- Thumb lever of a leader arm's hand; a servo reads its angle and pushes it open again.
- Datum: centre of the servo's horn face; x forward, z up, y outward from the servo.
- Horn: 16 mm disc, 3 mm proud of the case, four 1.6 mm pilots on a 12 mm circle, 3 mm of screw at most.
- The case is 23 mm thick; its lower end sweeps 13 mm round the axis.
- Travel: from 7° above level to 50° below. Past that something must stop it. Above the tube lies the handle's underside, at about z 13.6 where x is 38. The handle's back plate offers a face at x −10.3, from y −0.2 inward, ending at z −10.
- The thumb tip, 13 × 10 mm, enters from the front, under the index finger.
- The servo gives 0.043 N m lasting and 0.215 N m stalled; the tip needs at least 0.8 N, all day.
- Indoors; 300 a year.

Lasting torque sets the length: 0.043 N m over 0.8 N allows 54 mm. I end the thumb tube at 39 mm, which gives 1.1 N at the tip and 5.5 N stalled. It starts at 13.5 mm, just outside the sweep of the case.

The tube reaches inward over the servo's front, so the thumb sits nearer the index finger than the horn does. Its opening is 15.5 × 12 mm with walls of at least 3 mm.

A round lug 4.6 mm thick carries it on the horn. Its screw heads are sunk 1.6 mm, and a 1 mm high collar round the horn's rim centres it.

Below the lug a heel turns in under the case. It meets the lower edge of the handle's plate at about 54°, so the stop takes the thumb's push and the gears don't. Upward, the tube's top front edge meets the handle's underside at about 7°.

It is PLA, printed with the lug's outer face down and support in the tube. The layers then lie flat in the lug, in the plane in which the servo turns it.

The model, in CadQuery:

```python
"""Trigger, drawn level. The origin is on the servo's axis, 14.5 mm inward of the horn's face; x runs backward, y inward, z up."""

import cadquery as cq

SERVO_T = 23
SERVO_FACE = SERVO_T / 2
HORN_D = 16
HORN_CIRCLE = 12
HORN_PROUD = 3
HORN_FACE = SERVO_FACE + HORN_PROUD
HORN_DEPTH = 3  # the most that a screw may enter the horn
CLEAR_D = 2.4
BORE_D = 4.2
HORN_SCREW_L = 6
LEAD_IN = 0.5
EDGE_BREAK = 0.8
CHEEK_T = HORN_SCREW_L - HORN_DEPTH
HUB_LEAD_IN = 0.4
LUG_R, LUG_T, LUG_HOLE_D = 9.5, 4.6, 5
LUG_OUT = HORN_FACE + LUG_T
TUBE_START, TUBE_END, TUBE_W, TUBE_H, THUMB_W, THUMB_H = 13.5, 39, 24.6, 18, 15.5, 12
HEEL = [(-18.5, -TUBE_H / 2), (-11, -16), (-2, -16), (-1.5, -11.5), (2, -9)]
STOP_H, COLLAR_H, COLLAR_PLAY = 4, 1, 0.3


face = cq.Plane.named("XZ", (0, -LUG_OUT, 0))

plate = (
    cq.Workplane(face)
    .polyline([(0, TUBE_H / 2), (-TUBE_END, TUBE_H / 2), (-TUBE_END, -TUBE_H / 2), *HEEL])
    .close()
    .extrude(-LUG_T)
)
tube = cq.Workplane("XY").box(TUBE_END - TUBE_START, TUBE_W, TUBE_H).translate(
    (-(TUBE_START + TUBE_END) / 2, TUBE_W / 2 - LUG_OUT, 0)
)
# The heel reaches in under the servo and meets the handle's back plate
heel = (
    cq.Workplane(face)
    .polyline([HEEL[1], HEEL[2], (HEEL[2][0], -TUBE_START), (HEEL[1][0], -TUBE_START)])
    .close()
    .extrude(-LUG_T - STOP_H)
)
trigger = (
    cq.Workplane(face)
    .circle(LUG_R)
    .extrude(-LUG_T)
    .union(plate)
    .union(tube)
    .union(heel)
    .faces("<Y")
    .edges("not <X")
    .chamfer(EDGE_BREAK)
)

# A collar centres the lug on the rim of the horn
collar = (
    cq.Workplane("XZ", origin=(0, -HORN_FACE, 0))
    .circle(LUG_R)
    .circle((HORN_D + COLLAR_PLAY) / 2)
    .extrude(-COLLAR_H)
    .faces(">Y")
    .edges(cq.selectors.RadiusNthSelector(0))
    .chamfer(HUB_LEAD_IN)
)
thumb = (
    cq.Workplane("YZ", origin=(-TUBE_START, TUBE_W / 2 - LUG_OUT + LEAD_IN, 0))
    .rect(THUMB_W, THUMB_H)
    .extrude(TUBE_START - TUBE_END)
    .edges("|X")
    .fillet(1)
)
trigger = (
    trigger.union(collar)
    .cut(thumb)
    .faces("<X")
    .edges(
        cq.selectors.BoxSelector(
            (-TUBE_END - 1, 1 - LUG_OUT, 1 - TUBE_H / 2),
            (-TUBE_END + 1, TUBE_W - LUG_OUT - 1, TUBE_H / 2 - 1),
        )
    )
    .chamfer(LEAD_IN)
)

trigger = (
    trigger.copyWorkplane(cq.Workplane(face))
    .pushPoints([(0, 0)])
    .hole(LUG_HOLE_D, LUG_T + 1)
    .polarArray(HORN_CIRCLE / 2, 0, 360, 4)
    .cboreHole(CLEAR_D, BORE_D, LUG_T - CHEEK_T, LUG_T + 1)
)

result = trigger
```
